Where a robot's upper arm bolts to its shoulder, a ring of sixteen screw heads lies open to dirt, splashes and fingers. This part covers them. Measured from the shoulder axis along the arm, the bolted flange is Ø200 and runs from 124 to 137 mm, with its screw heads just below the far face on a 183 mm circle. Beyond it the arm is Ø166 up to 143 mm and Ø164 at 150 mm, then narrows; nothing further out on the arm exceeds Ø164. The cover must go on from the elbow end after the screws are tight and before the elbow joint is fitted, and slide back along the arm for service. It carries no load and turns with the arm. 500 a year are needed.

A cover that slides over the arm and grips by itself needs no fasteners, so I make it a closed ring of NBR rubber, moulded in one piece.

The rim's seat is moulded at Ø195, which is 5 mm under the flange, so it stretches on by 2.6% and holds by its own tension. It covers the outer 5 mm of the flange's edge, from 132 mm on. From a rounded knee, moulded at Ø200.2, the wall slopes inward over the screw heads to a lip of Ø160 at 151 to 153 mm. That lip slides freely along the arm from the elbow end until the last 20 mm or so.

Both ends need that much stretch. A moulded rubber ring of this size can come out more than 1.2 mm too wide, so a seat only 1.2 mm under the flange could be left with nothing to hold by. Under the lip the arm narrows from about Ø163.8 to Ø163.5, so a lip of Ø163.8 would barely touch it and splashes could run in to the screws. At Ø160 the lip is stretched by over 2% and closes onto the arm.

The wall is between 2 and 3 mm thick, enough for the slope to keep its shape and thin enough to peel back by hand. The cone also sheds water.

The model, in CadQuery:

```python
"""Collar."""

import cadquery as cq

STRETCH, LIP_STRETCH = 5, 4  # how far seat and lip are moulded under the arm's diameters
UPPER_ARM_SKIN = ((82, 150), (73, 270), (64, 560), (68, 750), (74, 850))
ROOT_FLANGE = 200
COLLAR, COLLAR_WALL, COLLAR_FROM, COLLAR_KNEE, COLLAR_TO = 200.2, 2, 132, 139.5, 153  # as moulded


def collar_outlines():
    """(r, z) of the collar's outside and inside, from its rim to its lip on the tube."""
    r, seat, lip = COLLAR / 2, (ROOT_FLANGE - STRETCH) / 2, UPPER_ARM_SKIN[0][0] - LIP_STRETCH / 2
    return (
        [(r + 0.2, COLLAR_FROM), (r, COLLAR_KNEE), (lip + 1, COLLAR_TO), (lip, COLLAR_TO)],
        [(seat, COLLAR_FROM), (seat, COLLAR_KNEE - 1.5), (lip, COLLAR_TO - COLLAR_WALL)],
    )


outside, inside = collar_outlines()
collar = (
    cq.Workplane("XZ")
    .polyline(outside + inside[::-1])
    .close()
    .revolve(360, (0, 0), (0, 1))
    .edges(cq.selectors.RadiusNthSelector(-2))  # the knee, next in size to the rim
    .fillet(2)
)

result = collar
```
